On top of a foundry robot's column a belt, two pulleys, a brake and an encoder turn in the open, and they need a cover against dust, metal splashes and hands. They stand on a plate 524 × 490 mm and 23 mm thick, and reach 187 mm above its upper face. The plate's edges are free all round for the cover to hold on to. The air is up to 50 °C, and there is no load beyond the cover's own weight and an occasional knock. One fitter on a platform must be able to take it off. The hall leaves 577 mm above the plate. Twelve a year are needed.

A five-sided box that drops over the plate needs no frame and no gasket face. I cut one blank from 2 mm DC01 and fold up four sides to 220 mm. Deep drawing would need a tool that twelve a year never repay, and the folded corners need no weld. But they do not butt: each seam stands 2 mm open down to the rim, with a 4 mm square notch at the roof's corner, and left so, both let in dust and fine splashes. After painting, every seam and notch is therefore filled with neutral-cure silicone sealant, wiped flush inside so that it keeps clear of the plate.

The inside measures 526 × 492 mm, which gives 1 mm a side round the plate. The plate's own size, 524 × 490 mm, leaves no play, and with paint on both the hood jams instead of dropping on. The gap opens downward, where no dust or splash falls in. The sides lap the full 23 mm of the plate's edge, which leaves 195 mm of height inside and 8 mm over the encoder.

Four M6 screws go in from the sides, 170 mm either side of the middle, where a fitter can reach them from the platform and where no water or dust lies on them. At 2 mm the hood weighs about 11 kg, which one person can lift. The rim and the corner seams are broken by 0.3 mm, since hands take hold there.

The part in OpenSCAD (millimetres):

```openscad
// Hood. Its rim and the open seams at its corners are broken. After painting, seams and notches are filled with silicone sealant.

$fn = 96;
eps = 0.01;

EDGE_BREAK = 0.3;  // on cut edges that a hand meets, before painting
CLEAR_6 = 6.6;
PLATE_T = 25;
PLATE_HALF = 262;
COLUMN_DEPTH = 480;
TOP_RIM = 5;
HOOD_H = 220;
HOOD_T = 2;
HOOD_SCREW_Y = 170;
HOOD_PLAY = 1;  // a side, round the plate: room for the paint on both
FACING = 2;  // milled off the plate's upper face after welding
TOP_T = PLATE_T - FACING;

long = 2 * (PLATE_HALF + HOOD_PLAY + HOOD_T);
wide = COLUMN_DEPTH + 2 * (TOP_RIM + HOOD_PLAY + HOOD_T);
edge = 2 * HOOD_T;

// A rectangle from low to high with its two lower corners rounded.
module trough(half, low, high, r) {
    hull() {
        for (side = [-1, 1])
            translate([side * (half - r), low + r]) circle(r);
        translate([-half, high - 1]) square([2 * half, 1]);
    }
}

// A bent U: its back lies on the first axis, its legs rise along the second.
module channel(wide, deep, t, bend) {
    difference() {
        trough(wide / 2, 0, deep, bend + t);
        trough(wide / 2 - t, t, deep + 1, bend);
    }
}

// A sheet with four edges folded up along z; the long ones reach into the corners.
module pan(long, wide, deep, t) {
    rotate([90, 0, 90])
        linear_extrude(long - 2 * edge, center = true) channel(wide, deep, t, t);
    rotate([90, 0, 0])
        linear_extrude(wide - 2 * edge, center = true) channel(long, deep, t, t);
    for (side = [-1, 1])
        translate([t - long / 2, side * (wide - t) / 2 - t / 2, edge + t])
            cube([long - 2 * t, t, deep - edge - t]);
}

// Drawn as it is folded, open side up.
module hood_blank() {
    difference() {
        pan(long, wide, HOOD_H, HOOD_T);
        for (side = [-1, 1], y = [-HOOD_SCREW_Y, HOOD_SCREW_Y])
            translate([side * PLATE_HALF, y, HOOD_H - TOP_T / 2])
                rotate([0, side * 90, 0])
                    cylinder(d = CLEAR_6, h = HOOD_PLAY + HOOD_T + eps);
    }
}

// A square bar, set outside an edge so that one flank cuts the chamfer.
module edge_cutter(length) {
    cylinder(r = 3 * EDGE_BREAK, h = length, $fn = 4);
}

// Breaks the rim of a wall that spans xs and ys, and its upright edges above bottom.
module wall_breaks(xs, ys, bottom) {
    out_x = [xs[0] - EDGE_BREAK, xs[1] + EDGE_BREAK];
    out_y = [ys[0] - EDGE_BREAK, ys[1] + EDGE_BREAK];
    for (x = out_x, y = out_y)
        translate([x, y, bottom]) edge_cutter(HOOD_H - bottom + eps);
    for (y = out_y)
        translate([xs[0] - eps, y, HOOD_H + EDGE_BREAK])
            rotate([0, 90, 0]) edge_cutter(xs[1] - xs[0] + 2 * eps);
    for (x = out_x)
        translate([x, ys[0] - eps, HOOD_H + EDGE_BREAK])
            rotate([-90, 0, 0]) edge_cutter(ys[1] - ys[0] + 2 * eps);
}

difference() {
    hood_blank();
    for (turn = [0, 180]) rotate([0, 0, turn]) {
        // long walls
        wall_breaks([HOOD_T - long / 2, long / 2 - HOOD_T],
                    [wide / 2 - HOOD_T, wide / 2], edge + HOOD_T - eps);
        // short walls, from the end of the bend up
        wall_breaks([long / 2 - HOOD_T, long / 2],
                    [edge - wide / 2, wide / 2 - edge], edge);
    }
}
```
